- Seals a moving motor housing to the chassis opening that it passes through. Datum: the opening's upper rim, z up, on the common axis.
- Opening: 56 mm radius, with a rim 4 mm wide.
- Housing: 42 mm radius at its foot, widening to 42.8 mm. Its foot is at z = −48 in mid travel and moves 20 mm up and down.
- Lower clamp: a flat gap of 1.2 mm under the housing's foot, from 38.7 to 46.5 mm radius, closed by four screws.
- Upper clamp: a gap of 2 mm above the rim, from 57 to 60 mm radius, also closed by four screws. Inside it, from 54.9 to 56.9 mm radius, a lip leaves 1.05 mm above the rim's level for the wall to pass.
- The pull must stay small, since the height is set by hand.
- Wet grass, soil, frost and summer heat.
- 12,000 needed yearly.

The seal has 14 mm of radial room and must follow 40 mm of travel by folding, not stretching. Five folds give 105 mm of wall. At the lowest position they span 65 mm, so the wall never runs taut. At the highest, neighbouring folds sit about 4.5 mm apart and each loop is 3.4 mm thick, so they do not jam.

The wall is 1 mm of EPDM at 50 Shore A, soft enough to fold easily and steady in weather. The folds are rounded to 1.2 mm at mid wall. They keep about 2.5 mm from the opening and 2 mm from the housing.

Four screws cannot squeeze a broad flat flange evenly. Each end therefore has a narrow bead, 1.7 mm high at the foot and 2.8 mm at the head, and both are pressed by 29 %. The part is moulded between two halves and stripped off its core.

The part in FreeCAD (millimetres):

```python
"""Bellows, drawn in mid travel. The origin is on the axis, 116 below the opening's upper rim. CUP is the motor housing, WELL the opening.
EPDM of 50 Shore A. The bead of its foot is clamped under the housing, that of its head on the opening's rim. At the lowest position 105 of wall span 65."""

import math
import FreeCAD as App
import Part
from FreeCAD import Vector

CUP_Z = 68
CUP_R = 42
WELL_R = 56
WELL_Z = 116
BELLOWS_T, BELLOWS_FOLDS, BELLOWS_R, BELLOWS_BEND = 1, 5, (42.3, 56), 1.2  # the folds' corners, before they are rounded
BELLOWS_FOOT, BELLOWS_BEAD = (39, 1.5, 1.7), (57.2, 2, 2.8)  # the sealing beads of its foot and its head: inner radius, width and height
FOOT_GAP, BEAD_GAP = 1.2, 2  # the heights that the lower and the upper clamp squeeze them to

t, (foot, foot_w, foot_h), (bead, bead_w, bead_h), sole = BELLOWS_T, BELLOWS_FOOT, BELLOWS_BEAD, CUP_Z - FOOT_GAP
neck, low, high, legs = CUP_R + 0.3 + t / 2, CUP_Z + 3.5, WELL_Z + t / 2, 2 * BELLOWS_FOLDS + 1
folds = [(BELLOWS_R[k % 2], low + k * (high - low) / legs) for k in range(1, legs)]
foot_x, foot_r = foot + foot_w / 2, foot_w / 2
bead_x, bead_r = bead + bead_w / 2, bead_w / 2
path = [Vector(x, 0, z) for x, z in [(foot_x, sole + t / 2), (neck, sole + t / 2), (neck, low), *folds, (WELL_R - 2, high), (bead_x, high)]]


def line(a, b):
    return Part.LineSegment(a, b).toShape()


def arc(a, b, c):
    return Part.Arc(a, b, c).toShape()


def wall(start, end, side):
    """One side of the wall from start to end, at the distance side to the left of the path, with rounded corners."""
    edges, last = [], start
    for p, q, r in zip(path, path[1:], path[2:]):
        u, v = (q - p).normalize(), (r - q).normalize()
        nu, nv = Vector(-u.z, 0, u.x), Vector(-v.z, 0, v.x)
        bend = BELLOWS_BEND if u.x * v.z - u.z * v.x > 0 else -BELLOWS_BEND
        centre = q - u * (BELLOWS_BEND * math.tan(u.getAngle(v) / 2)) + nu * bend
        a, b, c = [centre + n * (side - bend) for n in (nu, (nu + nv).normalize(), nv)]
        edges += [line(last, a), arc(a, b, c)]
        last = c
    return edges + [line(last, end)]


# the foot's bead, from the wall's upper side round to its lower side
foot_low, foot_high = sole + foot_r, sole + foot_h - foot_r
foot_in = Vector(foot_x + math.sqrt(foot_r**2 - (sole + t - foot_high)**2), 0, sole + t)
foot_out = Vector(foot_x, 0, sole)
s = foot_r * math.sqrt(0.5)
foot_edges = [
    arc(foot_in, Vector(foot_x, 0, sole + foot_h), Vector(foot, 0, foot_high)),
    line(Vector(foot, 0, foot_high), Vector(foot, 0, foot_low)),
    arc(Vector(foot, 0, foot_low), Vector(foot_x - s, 0, foot_low - s), foot_out),
]

# the head's bead, likewise
bead_z = WELL_Z + BEAD_GAP / 2
bead_low, bead_high = bead_z - bead_h / 2 + bead_r, bead_z + bead_h / 2 - bead_r
bead_in = Vector(bead, 0, high + t / 2)
bead_out = Vector(bead_x - math.sqrt(bead_r**2 - (bead_low - high + t / 2)**2), 0, high - t / 2)
bead_edges = [
    line(bead_in, Vector(bead, 0, bead_high)),
    arc(Vector(bead, 0, bead_high), Vector(bead_x, 0, bead_high + bead_r), Vector(bead + bead_w, 0, bead_high)),
    line(Vector(bead + bead_w, 0, bead_high), Vector(bead + bead_w, 0, bead_low)),
    arc(Vector(bead + bead_w, 0, bead_low), Vector(bead_x, 0, bead_low - bead_r), bead_out),
]

edges = wall(foot_in, bead_in, t / 2) + bead_edges + wall(foot_out, bead_out, -t / 2) + foot_edges
profile = Part.Face(Part.Wire(Part.sortEdges(edges)[0]))
bellows = profile.revolve(Vector(0, 0, 0), Vector(0, 0, 1), 360)

result = bellows
Part.show(result)
```
